This is the magnet and pointer of a small compass, turning in thin oil. On its axis it is carried by a brass hub with a 3.2 mm shoulder above and a 2.3 shank that passes through and is flared below to 3.0. The hub hangs on a point 1.5 above the needle's upper face. The capsule's wall is at radius 14.4, where at least 1 mm must stay free, and the scale's marks lie between radii 11.2 and 13.8 on a dial about 2 mm below. It needs a lasting moment of 5 to 8 mA·m², and must hang nearly level where the field pulls the north end down with 20 to 55 µT. Temperatures run from -20 to +50 °C. The order is for 100,000 a year.

Hard carbon steel keeps its magnetism and can be stamped, so the needle is spring steel strip at about 50 HRC, 0.3 thick. It is 26.5 long, which takes its tips over the scale and leaves 1.1 mm to the wall. The blade is 2.2 wide, narrower than the 2.4 hole for the hub, so a disc 6.2 across surrounds the hole with 1.9 mm of metal.

The north end is pointed and the tail square. This shows the direction and also makes the tail slightly heavier, against the field's downward pull on the north end.

Hole and outline are cut in one stroke of a compound die, because a hole off centre would upset that balance. Corners are rounded at 0.4 and the blank is tumbled, then painted red with an enamel that stands up to the oil.

CAD program (CadQuery, mm):

```python
"""Needle. The pointed end, +x, seeks north. The square end is a little the heavier, against the field's dip in the northern zone."""

import cadquery as cq

NEEDLE_L, NEEDLE_W, NEEDLE_DISC, NEEDLE_POINT, NEEDLE_ROUND = 26.4, 2.2, 6.2, 1.6, 0.4
NEEDLE_T = 0.3
NEEDLE_HOLE = 2.4

x, y = NEEDLE_L / 2, NEEDLE_W / 2
point = x + NEEDLE_ROUND
disc = cq.Workplane("XY").circle(NEEDLE_DISC / 2).extrude(-NEEDLE_T)
needle = (
    cq.Workplane("XY")
    .polyline([(-x, -y), (point - NEEDLE_POINT, -y), (point, 0), (point - NEEDLE_POINT, y), (-x, y)])
    .close()
    .extrude(-NEEDLE_T)
    .union(disc)
    .edges("|Z")
    .fillet(NEEDLE_ROUND)
    .faces(">Z")
    .workplane(origin=(0, 0, 0))
    .hole(NEEDLE_HOLE)
)

result = needle
```
